- Job: top skin of the dry, saucer-shaped hull of an underwater vehicle; it lifts off with the lid.
- Datum: hull axis and middle plane, heights upward.
- Below it: a clear acrylic ring, outer radius 160, whose flat top at height 10 carries the rim. The ring's spigot is cut to follow the inside.
- The ring has three keys, 6 wide and 2 high, at 30, 150 and 270°, which centre and clock the shell.
- Inside: plugs reach height 38 at radius 71.
- On top: a vent port with a 12 mm threaded shank on the axis.
- Three aluminium arches stand on it at 30, 150 and 270°, from radius 117 to the edge. Each may take a hand's 100 N at radius 354.
- Fresh water to 10 m (0.1 MPa); sun to 60 °C. Weight costs lift.
- One a year.

Outside pressure decides this shell, and weight limits it. It is spun from aluminium 5052, which forms and welds well, over a simple mandrel that one piece a year can bear.

The crown has a 600 mm radius and tops out at height 50. Its inside is at 43 over the plugs, which leaves them 5 mm. A 20 mm edge radius turns it down to the rim at radius 160.

The wall is 2.5 mm. Ideal buckling is 1.21 × 70,000 × (2.5/600)² = 1.5 MPa; a fifth of that, allowed for a spun shape, is still three times the 0.1 MPa load.

Three notches in the rim, 6.2 wide and 2.3 deep, take the ring's keys with 0.1 mm of play each side. The only hole is 12.2 mm, on the axis, for the vent port. The arches are welded on, so they need none. The skin beside their welds is to be load tested.

The part in CadQuery (millimetres):

```python
"""Upper shell."""

from math import asin, cos, degrees, radians, sin
import cadquery as cq

BAYS = (30, 150, 270)  # arches outside, packs inside
HULL_R, HULL_H, WALL, RIM_Z = 160, 100, 2.5, 10
CROWN_R, KNUCKLE_R = 600, 20
KNUCKLE_X = HULL_R - KNUCKLE_R
CROWN_Z = HULL_H / 2 - CROWN_R
CROWN_END = degrees(asin(KNUCKLE_X / (CROWN_R - KNUCKLE_R)))
KNUCKLE_Z = CROWN_Z + (CROWN_R - KNUCKLE_R) * cos(radians(CROWN_END))
KEY_W, KEY_H, KEY_PLAY = 6, 2, 0.1  # under each arch a key in the shell's rim centres and clocks the ring
TAB_PLAY = 0.3
VENT_HOLE = 12.2


def skin(slope, depth=0):
    """Radius and height of the upper shell at that slope, depth under its outside."""
    r, z, radius = (0, CROWN_Z, CROWN_R) if slope <= CROWN_END else (KNUCKLE_X, KNUCKLE_Z, KNUCKLE_R)
    return r + (radius - depth) * sin(radians(slope)), z + (radius - depth) * cos(radians(slope))


def shell_section():
    return (
        cq.Workplane("XZ")
        .moveTo(*skin(0))
        .threePointArc(skin(CROWN_END / 2), skin(CROWN_END))
        .threePointArc(skin(45), skin(90))
        .lineTo(HULL_R, RIM_Z)
        .lineTo(HULL_R - WALL, RIM_Z)
        .lineTo(*skin(90, WALL))
        .threePointArc(skin(45, WALL), skin(CROWN_END, WALL))
        .threePointArc(skin(CROWN_END / 2, WALL), skin(0, WALL))
        .close()
    )


def key_notches():
    return (
        cq.Workplane("XY")
        .polarArray(HULL_R, BAYS[0], 360, 3)
        .rect(4 * WALL, KEY_W + 2 * KEY_PLAY)
        .extrude(RIM_Z + KEY_H + TAB_PLAY, both=True)
    )


vent = cq.Workplane("XY").circle(VENT_HOLE / 2).extrude(HULL_H)

shell = (
    shell_section()
    .revolve(360, (0, 0, 0), (0, 1, 0))
    .cut(key_notches())
    .cut(vent)
)

result = shell
```
